The robot's eyes: a blue window across the front of a toy's head, lit from behind by lamps. Heights are from the head's floor, radii from a vertical axis behind the face.

- A lip on the floor stands in front. Its inner face has a radius of 34.8 mm at the floor and 37.9 mm at 5.4 up. It is about 2 mm high, with a 4.5 mm tooth in the middle, and rises to 8 at its ends, 25 mm to each side.
- Three 2 mm pins, 3 mm high, stand behind at radius 31.9: one in the middle, one 26 degrees to each side.
- The head's roof closes from above, about 16.5 mm up in the middle and 9.7 at 24 mm to the side.
- Children poke it and drop the toy.
- It is dropped in from above before the head is closed.
- 50,000 a year.

Light has to come through and a finger mustn't, so the window is polycarbonate, tinted blue and injection moulded with a wall of 1.4 to 1.6 mm.

It is a band bent round the head's axis that bulges forward. Its face starts at a radius of 34.6 mm at the floor, just inside the lip, swells to about 37 mm some 8 mm up, and falls back under the roof. The bulge gives the thin wall stiffness against a poke, and it follows the lean of the lip.

There are no screws or clips, which would show through a clear part. The foot of the band drops between lip and pins with 0.1 to 0.2 mm of room, and the roof holds it down with about 0.7 mm to spare.

The lower corners are cut at a slant to follow the rising lip, so the band is about 35 mm wide at the floor and 50 mm higher up. It draws toward the front.

The model, in CadQuery:

```python
"""Visor. It faces -y; the head's floor lies at z = 246.1 (HEAD_LOW), and the vertical axis at x = 0, y = 103.5 (VISOR_CENTRE)."""

import math
import cadquery as cq

WALL = 1.6

YOKE_TOP = 244.5
HEAD_LOW, HEAD_CROWN, VISOR_HALF = YOKE_TOP + WALL, (88, 266), 24.5
VISOR_CENTRE, VISOR_R = (0, 103.5), 38


def dome(inset):
    """The head's crown: R110 along, R42 across."""
    y, z = HEAD_CROWN
    side = 68 + math.sqrt((42 - inset) ** 2 - 34**2)
    section = (
        cq.Workplane("XZ")
        .moveTo(-34, side)
        .threePointArc((0, 68 + 42 - inset), (34, side))
        .lineTo(34, 70)
        .lineTo(-34, 70)
        .close()
        .val()
    )
    sections = [section.moved(cq.Location((0, y, z - 110), (1, 0, 0), tilt)) for tilt in range(-28, 29, 14)]
    return cq.Workplane(obj=cq.Solid.makeLoft(sections))


def rounded(start, corner, end, radius):
    """The start, middle and end of the arc that rounds a corner."""
    here = cq.Vector(*corner)
    back, on = ((cq.Vector(*p) - here).normalized() for p in (start, end))
    centre = here + (back + on) * (radius / back.cross(on).Length)
    reach = radius / math.tan(back.getAngle(on) / 2)
    middle = centre + (here - centre).normalized() * radius
    return [(p.x, p.y) for p in (here + back * reach, middle, here + on * reach)]


def visor_band(outer, inner, low, high):
    """A bulging band round the head's front, between two insets from the visor's face."""

    def face(inset):
        return [(VISOR_R - 3.4 - inset, low), (VISOR_R + 1.2 - inset, 254.5), (VISOR_R - 4.6 - inset, high)]

    front, back = face(outer), face(inner)[::-1]
    front_arc, back_arc = rounded(*front, 14), rounded(*back, 14)
    return (
        cq.Workplane("XZ", origin=(*VISOR_CENTRE, 0))
        .moveTo(*front[0])
        .lineTo(*front_arc[0])
        .threePointArc(*front_arc[1:])
        .lineTo(*front[2])
        .lineTo(*back[0])
        .lineTo(*back_arc[0])
        .threePointArc(*back_arc[1:])
        .lineTo(*back[2])
        .close()
        .revolve(360, (0, 0, 0), (0, 1, 0))
    )


half = [(16, HEAD_LOW - 1), (VISOR_HALF + 0.4, 252.6), (VISOR_HALF, 270)]
outline = (
    cq.Workplane("XZ", origin=(0, 85, 0))
    .polyline([*half, *((-x, z) for x, z in half[::-1])])
    .close()
    .extrude(35)
)

visor = visor_band(0, WALL, HEAD_LOW + 0.1, 265).intersect(outline).intersect(dome(WALL + 0.7))

result = visor
```
